- Turning output of a gearhead, and inner race of its only output bearing. Datum: the seat of the gear cup; heights toward the customer's load.
- Load, face at 15.5: 40 mm flange, 14 H7 recess, six M4 on a 30 circle.
- Rollers: 26, 4 × 3.85 mm, leaning 45° alternately, 40.5 pitch circle, height 4.5. Worst roller 570 N.
- Outer race: 41 mm bore around the flange. Its ring steps in to a 36.6 mm bore below height 0.5, under the flange's rim.
- Seal: 40 mm lip at about height 11.
- Cup below: 23 mm boss 2.4 thick, with an 11 mm bore; six 4.3 mm holes on a 17 circle from 0°; two slots 3.05 wide on an 18 circle at 30° and 210°. A 2 mm plate with an 11.1 mm bore lies under the boss.
- Torque 54 N m. The cup must be centred within 0.005 mm.
- No grease may pass through. Yearly need: 1,500.

Race, seal track and output face are one piece, so no joint lies between the customer's load and the rollers. That calls for 100Cr6: turned and tapped soft, induction hardened on the groove and seal track, then ground together with the cup's pilot and both faces.

The pilot is 10.995 mm across and 4 long; it centres the boss and reaches into the plate. Six M4 threads hold the cup. At 5.6 kN each, friction gives 6 × 5.6 × 0.12 × 8.5 = 34 N m, so two 3 mm dowels, pressed into holes 4 deep, take the rest of a 54 N m stop.

All holes are blind, and so is the recess, 5 mm deep. Grease therefore has no way out through the flange. The customer's threads are 7 deep and leave about 2.5 mm of steel to the roller groove. The groove has a 1 mm relief at its root for the grinding wheel.

The part in OpenSCAD (millimetres):

```openscad
// Output flange. Output face, seal track and inner race in one piece; its origin is the seat of the cup.

$fn = 96;

ADAPTER_L = 22;
REAR_L = 12;
SPLINE_L = 10;
COLLAR_L = 3;
SQUARE_T = 8;
HOUSING_L = COLLAR_L + SQUARE_T + COLLAR_L;
RING_L = 16.5;
OUTPUT_PROUD = 1.5;
Z_REAR = ADAPTER_L;
Z_SPLINE = Z_REAR + REAR_L;
Z_HOUSING = Z_SPLINE + SPLINE_L;
Z_RING = Z_HOUSING + HOUSING_L;
Z_FACE = Z_RING + RING_L + OUTPUT_PROUD;
EDGE = 0.5;  // outside chamfers
LEAD = 0.3;  // lead-ins
GEAR_FIT = 0.005;  // of the three pilots between cup and ring gear: H6 bores, ground spigots sorted to 0.01 of play at most, so 0.015 of offset in all
PITCH = [[3, 0.5], [4, 0.7], [5, 0.8]];
POINT = 140;  // point of the carbide drills
MOUTH = 0.2;  // chamfer of tapped holes
RECESS_L = 3.5;
DOWEL_D = 3;
OUTPUT_D = 40;  // flange
CENTRE_D = 14;  // recess
CENTRE_L = 5;  // the recess's depth
OUTPUT_PCD = 30;
OUTPUT_SCREW = 4;
OUTPUT_TAP = 7;
OUTPUT_HOLES = [6, 0];
ROW_PCD = 40.5;
Z_ROW = Z_FACE - 11;
ROLLER_D = 4;
VEE = ROLLER_D * cos(45);  // from the row's middle to the apex of each groove
RELIEF_W = 1;  // width of the grinding relief
RELIEF = 2.9;  // its floor from the row's middle
CUP_L = 23.5;
BOSS_D = 23;
BOSS_BORE = 11;
CUP_PCD = 17;
CUP_SCREW = 4;
CUP_SCREWS = [6, 0];
CUP_TAP = 6.7;
CUP_DOWEL_PCD = 18;
CUP_DOWELS = [2, 30];  // two opposite dowels share what friction leaves of an emergency stop
CUP_DOWEL_HOLE = 4;
WAVE_SUNK = 0.5;  // the ring gear's teeth begin where the wave bearing backs the rim
Z_RIM = Z_SPLINE + RECESS_L - WAVE_SUNK;
Z_BOSS = Z_RIM + CUP_L;
OUTPUT_L = Z_FACE - Z_BOSS;
OUTPUT_ROW = Z_ROW - Z_BOSS;
PAD_L = 1;
OUTPUT_PILOT_L = 4;

// Points of a fillet about a centre, from angle a to angle b.
function arc(centre, r, a, b, steps = 12) =
    [for (i = [0:steps]) let (t = a + (b - a) * i / steps) centre + r * [cos(t), sin(t)]];

// Points of a 90 degree groove with its relief in the inner ring, rising.
function raceway(land_d, z) =
    let (
        apex = ROW_PCD / 2 - VEE,
        mouth = land_d / 2 - apex,
        root = apex + RELIEF_W / 2,
        floor_r = ROW_PCD / 2 - RELIEF
    )
    [
        [land_d / 2, z - mouth],
        [root, z - RELIEF_W / 2],
        [floor_r, z - RELIEF_W / 2],
        [floor_r, z + RELIEF_W / 2],
        [root, z + RELIEF_W / 2],
        [land_d / 2, z + mouth]
    ];

// Places on a bolt circle, in a face that looks up or down.
module on_circle(pcd, pattern, z, up = true) {
    for (k = [0:pattern[0] - 1])
        rotate([0, 0, pattern[1] + 360 * k / pattern[0]])
            translate([pcd / 2, 0, z])
                rotate([up ? 0 : 180, 0, 0])
                    children();
}

// Length of a drill's point.
function tip(d) = d / 2 / tan(POINT / 2);

function core(size) = size - lookup(size, PITCH);

function drill_depth(size, thread) = thread + 1.6 * lookup(size, PITCH);

// Diameter and depth of the drilled hole under a reamer.
function ream_drill(d, depth) = [d - 0.2, depth + 0.6];

// A hole of steps [diameter, depth] that ends in the drill's point, with a 90 degree mouth of diameter sink.
module drilled_hole(steps, sink = 0) {
    d = steps[0][0];
    last = steps[len(steps) - 1];
    top = sink > d
        ? [[sink / 2 + EDGE, EDGE], [d / 2, (d - sink) / 2]]
        : [[d / 2, EDGE]];
    walls = [
        for (i = [0:len(steps) - 1], j = [0, 1])
            if (i + j > 0)
                [steps[i][0] / 2, -steps[i + j - 1][1]]
    ];
    rotate_extrude()
        polygon(concat([[0, EDGE]], top, walls, [[0, -last[1] - tip(last[0])]]));
}

module tapped_hole(size, thread, sink = 0) {
    drilled_hole(
        [[size, thread], [core(size), drill_depth(size, thread)]],
        sink = sink > 0 ? sink : size + 2 * MOUTH
    );
}

module dowel_hole(depth, d = DOWEL_D) {
    drilled_hole([[d, depth], ream_drill(d, depth)], sink = d + 2 * LEAD);
}

module half_section() {
    pilot_r = (BOSS_BORE - GEAR_FIT) / 2;
    output_r = OUTPUT_D / 2;
    centre_r = CENTRE_D / 2;
    centre_z = OUTPUT_L - CENTRE_L;
    polygon(concat(
        // pilot of the cup
        [
            [0, -OUTPUT_PILOT_L],
            [pilot_r - EDGE, -OUTPUT_PILOT_L],
            [pilot_r, -OUTPUT_PILOT_L + EDGE]
        ],
        arc([pilot_r + LEAD, -LEAD], LEAD, 180, 90),
        // pad and flange
        [
            [BOSS_D / 2, 0],
            [BOSS_D / 2, PAD_L],
            [output_r - LEAD, PAD_L],
            [output_r, PAD_L + LEAD]
        ],
        raceway(OUTPUT_D, OUTPUT_ROW),
        [
            [output_r, OUTPUT_L - EDGE],
            [output_r - EDGE, OUTPUT_L],
            [centre_r + LEAD, OUTPUT_L],
            [centre_r, OUTPUT_L - LEAD]
        ],
        // floor of the recess
        arc([centre_r - EDGE, centre_z + EDGE], EDGE, 0, -90),
        [[0, centre_z]]
    ));
}

difference() {
    rotate_extrude($fn = 192)
        half_section();
    on_circle(OUTPUT_PCD, OUTPUT_HOLES, OUTPUT_L)
        tapped_hole(OUTPUT_SCREW, OUTPUT_TAP);
    on_circle(CUP_PCD, CUP_SCREWS, 0, up = false)  // blind, to keep the grease in
        tapped_hole(CUP_SCREW, CUP_TAP, sink = CUP_SCREW);
    on_circle(CUP_DOWEL_PCD, CUP_DOWELS, 0, up = false)
        dowel_hole(CUP_DOWEL_HOLE);
}
```
